A small servo rotor of about 350 g runs at up to 5000 rpm and must be balanced to G2.5 in two planes. At each end of its core sits a ring from which material can be taken.

Requirements:
- grips a knurled shaft seat, 16.08 mm over the crests, which reaches 2.5 mm past the core's rear end;
- covers part of the ends of ten magnets, which lie between radii 12.5 and 15.4 mm, without short-circuiting their field;
- clears a fixed ring with a bore of 29.6 mm, which starts 2.7 mm behind the core;
- allows corrections of about 0.75 g mm at one place, at any angle;
- 40,000 a year, two to a motor.

G2.5 at 5000 rpm allows 2.5/524 mm × 350 g = 1.7 g mm, so about 0.8 in each plane. The ring has to be heavy enough to correct on that scale, and non-magnetic beside the magnets. Brass C260 is both, and it stamps well.

It is a plain washer, 28 mm outside, 16 inside and 2 thick, with bore and rim stamped in one stroke so that the ring adds no imbalance of its own. It stops 0.7 mm short of the fixed ring, and its rim covers the magnets' ends by 1.5 mm, so they cannot creep out.

Corrections are drilled on the finished rotor. A 3 mm drill at radius 11.3, 0.8 mm deep plus its point, removes 7.8 mm³, or 0.066 g, which is worth 0.75 g mm. The point ends 1.7 mm deep, so the hole stays blind.

The part in CadQuery (millimetres):

```python
"""Balancing ring. The finished rotor is balanced in two planes to G2.5, 0.8 g mm each, by drilling its rings: one usual hole is drawn"""

import math
import cadquery as cq

CORE_BORE = 16
RING_D, RING_T = 28, 2
TRIM_D, TRIM_DEPTH, TRIM_POINT, TRIM_CIRCLE = 3, 0.8, 118, 22.6  # a balancing hole, worth 0.75 g mm


def lean(height, angle):
    return height * math.tan(math.radians(angle))


trim = (
    cq.Workplane("XZ", origin=(TRIM_CIRCLE / 2, 0, RING_T))
    .polyline(
        [
            (0, 0),
            (TRIM_D / 2, 0),
            (TRIM_D / 2, -TRIM_DEPTH),
            (0, -TRIM_DEPTH - lean(TRIM_D / 2, 90 - TRIM_POINT / 2)),
        ]
    )
    .close()
    .revolve(360, (0, 0), (0, 1))
)

ring = (
    cq.Workplane("XY")
    .circle(RING_D / 2)
    .circle(CORE_BORE / 2)
    .extrude(RING_T)
    .cut(trim)
)

result = ring
```
